We need 18,000 push keys a year, six per instrument, one of the six in green.

Each key stands in a rounded opening, 5.0 × 8.5 mm, in a panel 1.8 mm thick. Keys sit side by side at 8 mm pitch across their narrow side. Take the panel's top face as datum. The key's underside rests 3.0 mm below it on a thin rubber mat. Under the mat, in the middle of the key, is a switch with a 2.2 mm button: 0.3 mm travel, up to 3.5 N.

The key must not fall out when the instrument is turned over, must not jam when pressed near an end, and must be easy to find with a gloved finger.

A flange under the panel keeps the key in. It is 0.9 mm thick, which leaves 0.3 mm of play below the panel, and it reaches 0.8 mm beyond the key's long sides. At the ends it is cut flat, 0.4 mm out, so the stub left by the moulding gate has room.

The body is 4.5 × 8 mm, 0.25 mm clear of the opening all round, and stands 2 mm above the panel with its top edge rounded by 0.8 mm. That makes it 5 mm high in all.

ABS moulds well in both colours. A solid key would show sink marks on top, so two pockets are cored from below, leaving walls of about 1.1 mm and a 1.3 mm roof. Between them a 1.4 mm web stands over the switch and carries the finger's force straight down to the button. Parallel walls 3.7 mm deep would drag on their cores, so the pockets have 0.5° of draft, which narrows them by 0.03 mm a side at the roof and makes the web 1.46 mm thick there.

The model, in FreeCAD:

```python
"""Small key. z = 0 is its underside, 3.0 mm below the panel's top face; z points up."""

import math

import FreeCAD as App
import Part
from FreeCAD import Vector

DRAFT = 1
CORE_DRAFT = 0.5
BEZEL_TOP = 1.8
KEY_PROUD = 2
SMALL_KEY = (4.5, 8)
KEY_FLANGE = 0.9
KEY_PLAY = 0.3


def rounded_rectangle(width, height, radius, centre=Vector(0, 0, 0)):
    x, y = width / 2, height / 2
    a, b = x - radius, y - radius
    up = Vector(0, 0, 1)
    return Part.Wire([
        Part.makeLine(centre + Vector(x, -b, 0), centre + Vector(x, b, 0)),
        Part.makeCircle(radius, centre + Vector(a, b, 0), up, 0, 90),
        Part.makeLine(centre + Vector(a, y, 0), centre + Vector(-a, y, 0)),
        Part.makeCircle(radius, centre + Vector(-a, b, 0), up, 90, 180),
        Part.makeLine(centre + Vector(-x, b, 0), centre + Vector(-x, -b, 0)),
        Part.makeCircle(radius, centre + Vector(-a, -b, 0), up, 180, 270),
        Part.makeLine(centre + Vector(-a, -y, 0), centre + Vector(a, -y, 0)),
        Part.makeCircle(radius, centre + Vector(a, -b, 0), up, 270, 360),
    ])


def key_plan(size, more=0.0, z=0.0):
    return rounded_rectangle(size[0] + 2 * more, size[1] + 2 * more,
                             min(size) / 2 - 0.2 + more, Vector(0, 0, z))


size = SMALL_KEY

high = KEY_FLANGE + KEY_PLAY + BEZEL_TOP + KEY_PROUD
inset = high * math.tan(math.radians(DRAFT))
key = Part.makeLoft([key_plan(size), key_plan(size, -inset, high)], True, True)
key = key.makeFillet(0.8, [e for e in key.Edges if e.CenterOfMass.z > high - 0.01])

# flange, whose flat ends leave room for the gate's vestige
flange = Part.Face(key_plan(size, 0.8)).extrude(Vector(0, 0, KEY_FLANGE))
flat_x, flat_y = size[0] + 2, size[1] + 0.8
flange = flange.common(
    Part.makeBox(flat_x, flat_y, KEY_FLANGE, Vector(-flat_x / 2, -flat_y / 2, 0)))
key = key.fuse(flange).removeSplitter()

# cored out beside the switch; the pockets narrow toward the roof
long, wide, deep = size[1] / 2 - 1.8, size[0] - 2.2, high - 1.3
inset = deep * math.tan(math.radians(CORE_DRAFT))
for side in (1, -1):
    y = side * (long / 2 + 0.7)
    core = Part.makeLoft([
        rounded_rectangle(wide, long, long / 2 - 0.2, Vector(0, y, 0)),
        rounded_rectangle(wide - 2 * inset, long - 2 * inset,
                          long / 2 - 0.2 - inset, Vector(0, y, deep)),
    ], True, True)
    key = key.cut(core)

result = key
Part.show(result)
```
